This cover closes the left side of a drone's electronics bay and must come off without tools. Coordinates are x from the centre plane, y aft and z from the floor. It holds on round posts of 5 mm at (14.2, −37) and (15, 20) and of 4.5 mm at (10.4, 61), the last only from z 26 up. The centre plate's top is at z 18, the top plate's underside at z 40. Aft of y 38.5 the side is open down to the bottom plate, z 8 to 10, whose edge runs from x 16.2 there to x 12.8 at y 72. A circuit board at z 22.8 to 24.4 reaches x 18.8 from y −31.5 to 11.5, and a USB-C plug with a 12.35 × 6.5 mm grip must enter at y −10, z 32.4. A 25 × 2 mm strap passes under the top plate near y −14. Three 1.7 mm wires enter over the centre plate near y 29. A light strip, 24 × 3 mm, lies inside at z 36. Rear blades sweep to x 22 at y 66, above z 34. It carries only handling loads, outdoors; 2,000 a year.

A thin shell with snap clips needs a tough plastic that springs, so I mould it in PC-ABS with a 1.6 mm wall.

Each post gets three pairs of jaws, 3 mm high. A jaw is about 4.2 mm long and 0.9 mm thick at the root, and spreads 0.3 mm: 1.5 × 0.9 × 0.3 / 4.2² = 2.3% strain, less with its taper. Round roots keep it from cracking.

The outer face lies at x 20.6, so a flat wall would pass the board with only 0.2 mm to spare. A bulge of 3.4 mm gives it room. Towards the tail the panel tapers inward, away from the blades.

The USB window is 12.8 × 6.9 mm. The top edge dips to z 37.3 over 30 mm, which leaves a 2.7 mm slot for the strap. A small hood covers the wires, its tunnel leaning 3° so that the mould halves can close on each other. Two ledges carry the light strip.

The part in build123d (millimetres):

```python
"""Left panel."""

import functools
import math
from build123d import *

BOTTOM_T = 2
ARM_T = 5
CENTRE_T = 3
HEADROOM = 22
Z_BOTTOM = 8
Z_ARM = Z_BOTTOM + BOTTOM_T
Z_MOTOR = Z_ARM + ARM_T
Z_DECK = Z_MOTOR + CENTRE_T
Z_TOP = Z_DECK + HEADROOM
FRONT_POST = (14.2, -37)
MID_POST = (15, 20)
STACK_Y = -10
SOCKET_Y, SOCKET_SCREW_X = 61, 10.4
STANDOFF_D = 5
PANEL_X, PANEL_WALL, PANEL_KNEE_Y, PANEL_TAPER, PANEL_FRONT_X = 20.6, 1.6, 12, 0.098, 18.6
Z_PANEL_TOP, Z_PANEL_LOW, Z_PANEL_DECK, Z_SKIRT = Z_TOP - 0.1, Z_MOTOR + 0.2, Z_DECK + 0.1, 8.2
PANEL_SIDE = [(-41.6, Z_PANEL_TOP), (-50.2, 22.4), (-46.8, 21.8), (-44, Z_PANEL_DECK), (-39, Z_PANEL_DECK), (-32, Z_PANEL_LOW), (15.5, Z_PANEL_LOW),
              (17, Z_PANEL_DECK), (38.8, Z_PANEL_DECK), (38.8, Z_SKIRT), (74, Z_SKIRT), (74, 21), (81, 30.8), (75, Z_PANEL_TOP), (48.5, Z_PANEL_TOP),
              (46.5, 37), (30.5, 36.7), (26, Z_PANEL_TOP), (3.5, Z_PANEL_TOP), (1, 37.3), (-29, 37.3), (-31.5, Z_PANEL_TOP)]
PANEL_BULGE, BULGE_H = [(-35, 15), (16.5, 15), (8, 29.5), (-27.5, 29.5)], 3.4
PANEL_SCOOP, SCOOP_DEPTH = [(-29.5, 30), (3.5, 30), (7, 44), (-35, 44)], 1
REAR_SCOOP, REAR_SCOOP_DEPTH = [(19.5, 30), (54, 30), (62, 44), (11, 44)], 0.5
PANEL_STEP = [(-46.5, 16), (-36, 16), (-34, 25.5), (-44.5, 25.5)]
PANEL_PLAQUE = [(43, 19), (68.5, 19), (76, 31), (72.5, 37), (60, 37), (56, 26), (43, 26)]
USB_WINDOW = (STACK_Y, 32.4, 12.8, 6.9)  # passes the 12.35 x 6.5 grip of a USB-C plug
HOOD_PLAN, HOOD_TUNNEL = [(18.7, 19), (27.6, 24.7), (22.9, 33.9), (17.5, 35.2)], [(12, 16.9), (25.6, 25.5), (32, 25.9), (32, 34.8), (12, 36)]
Z_HOOD, Z_TUNNEL = 22.8, 20.8
CLIP_LEVELS, CLIP_H, CLIP_JAW, CLIP_TIP, CLIP_CATCH, CLIP_PAST, CLIP_ROOT, CLIP_ROOT_R = (28, 32.5, 37), 3, 0.9, 0.65, 0.3, 1.8, 3.1, 0.7
LEDGES, LEDGE_T = ((-24, -17), (-3, -0.2)), 1.2  # carry the light strip under the strap slot
SHUT_OFF = 3  # degrees of lean where the halves of the mould meet in the wire tunnel
SOCKET_SPACER_D = 4.5
LED_SIZE = (3, 24, 1.2)
LED_AT = (16.3, -12)
Z_LED = 36


def pair(place):
    return [place, (-place[0], place[1])]


def inset(points, by):
    """The polygon with every side moved inward."""
    if sum(a[0] * b[1] - a[1] * b[0] for a, b in zip(points, points[1:] + points[:1])) < 0:
        by = -by
    out = []
    for a, b, c in zip(points[-1:] + points[:-1], points, points[1:] + points[:1]):
        n, m = (Vector(p[1] - q[1], q[0] - p[0]).normalized() for p, q in ((a, b), (b, c)))
        out.append(tuple(Vector(b) + (n + m) * (by / (1 + n.dot(m))))[:2])
    return out


def lofted(*sections):
    """A faceted solid through (plane, polygon) sections."""
    with BuildPart() as part:
        for plane, points in sections:
            with BuildSketch(plane):
                Polygon(*points, align=None)
        loft(ruled=True)
    return part.part


def at_z(z):
    return Plane.XY.offset(z)


def at_x(x):
    return Plane.YZ.offset(x)


def draft(depth, degrees=0.7):
    return depth * math.tan(math.radians(degrees))


def rectangle(u0, u1, v0, v1):
    return [(u0, v0), (u1, v0), (u1, v1), (u0, v1)]


SOCKET_SCREWS = pair((SOCKET_SCREW_X, SOCKET_Y))
CLIP_POSTS = [(*FRONT_POST, STANDOFF_D), (*MID_POST, STANDOFF_D), (*SOCKET_SCREWS[0], SOCKET_SPACER_D)]


def panel_x(y):
    return min(PANEL_X, PANEL_X - (y - PANEL_KNEE_Y) * PANEL_TAPER)


@functools.cache
def panel_skin(wall=0):
    """All that lies inboard of the left panel's outer face, or of its inner face."""
    (y0, z0), (y1, z1) = PANEL_SIDE[:2]
    rake = (y0 - y1) / (z0 - z1)
    rear = Plane((PANEL_X - wall - PANEL_TAPER * -PANEL_KNEE_Y, 0, 0), x_dir=(-PANEL_TAPER, 1, 0), z_dir=(1, PANEL_TAPER, 0))
    side = at_x(PANEL_X - wall)
    with BuildPart() as skin:
        with BuildSketch(side):
            Polygon(*rectangle(-70, 100, -10, 60), align=None)
        extrude(amount=-30)
        split(bisect_by=Plane((PANEL_FRONT_X - wall, y0, z0), z_dir=(1, -0.4, 0.4 * rake)), keep=Keep.BOTTOM)
        split(bisect_by=rear, keep=Keep.BOTTOM)
        add(lofted((side.offset(0.5), inset(PANEL_SCOOP, -1)), (side.offset(-SCOOP_DEPTH), inset(PANEL_SCOOP, 2 * SCOOP_DEPTH))), mode=Mode.SUBTRACT)
        add(lofted((side.offset(-1), inset(PANEL_BULGE, -1)), (side.offset(BULGE_H), inset(PANEL_BULGE, BULGE_H))))
        if not wall:
            add(lofted((side.offset(-0.8), inset(PANEL_STEP, -0.8)), (side.offset(0.7), inset(PANEL_STEP, 0.7))))
            add(lofted((rear.offset(0.2), inset(REAR_SCOOP, -0.4)), (rear.offset(-REAR_SCOOP_DEPTH), inset(REAR_SCOOP, 2 * REAR_SCOOP_DEPTH))), mode=Mode.SUBTRACT)
            add(lofted((rear.offset(-0.2), inset(PANEL_PLAQUE, -0.2)), (rear.offset(0.3), inset(PANEL_PLAQUE, 0.3))))
    return skin.part


def hood_tunnel():
    with BuildPart() as tunnel:
        with BuildSketch(at_z(Z_MOTOR)):
            Polygon(*HOOD_TUNNEL, align=None)
        extrude(amount=10)
        split(bisect_by=Plane((24, 0, Z_TUNNEL), z_dir=(draft(1, SHUT_OFF), 0, 1)), keep=Keep.BOTTOM)
        split(bisect_by=Plane((*HOOD_TUNNEL[0], Z_MOTOR + 0.5), z_dir=(draft(1, SHUT_OFF), 0, -1)), keep=Keep.BOTTOM)
    return tunnel.part


def clip_bores():
    with BuildPart() as bores:
        with BuildSketch(at_z(CLIP_LEVELS[0] - CLIP_H / 2)):
            for x, y, d in CLIP_POSTS:
                r, root = d / 2 + 0.02, CLIP_ROOT - CLIP_ROOT_R
                with Locations((x, y)):
                    Circle(r)
                    Rectangle(root, 2 * r, align=(Align.MIN, Align.CENTER))
                with Locations(*((x + root, y + side * (r - CLIP_ROOT_R)) for side in (1, -1))):  # frees the jaws back to their round roots
                    Circle(CLIP_ROOT_R)
        extrude(amount=40)
    return bores.part


@functools.cache
def panel(window):
    with BuildPart() as hood:  # covers the rear phase wires where they enter
        with BuildSketch(at_z(Z_PANEL_DECK)):
            Polygon(*HOOD_PLAN, align=None)
        extrude(amount=6)
        split(bisect_by=Plane((PANEL_X, 0, Z_HOOD), z_dir=(0.08, 0, 1)), keep=Keep.BOTTOM)
        split(bisect_by=Plane((*HOOD_PLAN[1], Z_HOOD - 1.8), z_dir=(0.35, -0.5, 0.8)), keep=Keep.BOTTOM)
    with BuildPart() as clips:  # snap over the three round posts
        for x, y, d in CLIP_POSTS:
            root, tip, mouth = panel_x(y) - PANEL_WALL / 2, x - CLIP_PAST, d / 2 - CLIP_CATCH
            flare = (CLIP_JAW - CLIP_TIP) * (root - tip) / (CLIP_ROOT + CLIP_PAST)
            for z in CLIP_LEVELS:
                sections = ((root, d / 2 + CLIP_TIP + flare, CLIP_H / 2), (tip, d / 2 + CLIP_TIP, CLIP_H / 2 - draft(root - tip)))
                add(lofted(*((at_x(at), rectangle(y - w, y + w, z - h, z + h)) for at, w, h in sections)))
            with BuildSketch(at_z(Z_DECK)):
                Polygon((x, y - mouth), (x - 1.3, y - mouth), (tip - 0.1, y - mouth - 0.35), (tip - 0.1, y + mouth + 0.35), (x - 1.3, y + mouth), (x, y + mouth), align=None)
            extrude(amount=HEADROOM, mode=Mode.SUBTRACT)
        add(clip_bores(), mode=Mode.SUBTRACT)
        add(panel_skin(), mode=Mode.INTERSECT)
    with BuildPart() as shell:
        with BuildSketch(Plane.YZ):
            Polygon(*PANEL_SIDE, align=None)
            if window:
                with Locations(USB_WINDOW[:2]):
                    RectangleRounded(*USB_WINDOW[2:], 1.5, mode=Mode.SUBTRACT)
        extrude(amount=30)
        add(panel_skin(), mode=Mode.INTERSECT)
        add(hood.part)
        add(panel_skin(PANEL_WALL), mode=Mode.SUBTRACT)
        add(hood_tunnel(), mode=Mode.SUBTRACT)
        add(clips.part)
        for y0, y1 in LEDGES:
            add(lofted(*((at_x(x), rectangle(y0, y1, Z_LED - LEDGE_T + thinner, Z_LED)) for x, thinner in ((PANEL_X - PANEL_WALL + 0.2, 0), (LED_AT[0] - LED_SIZE[0] / 2, 0.1)))))
    return shell.part


result = panel(True)
```
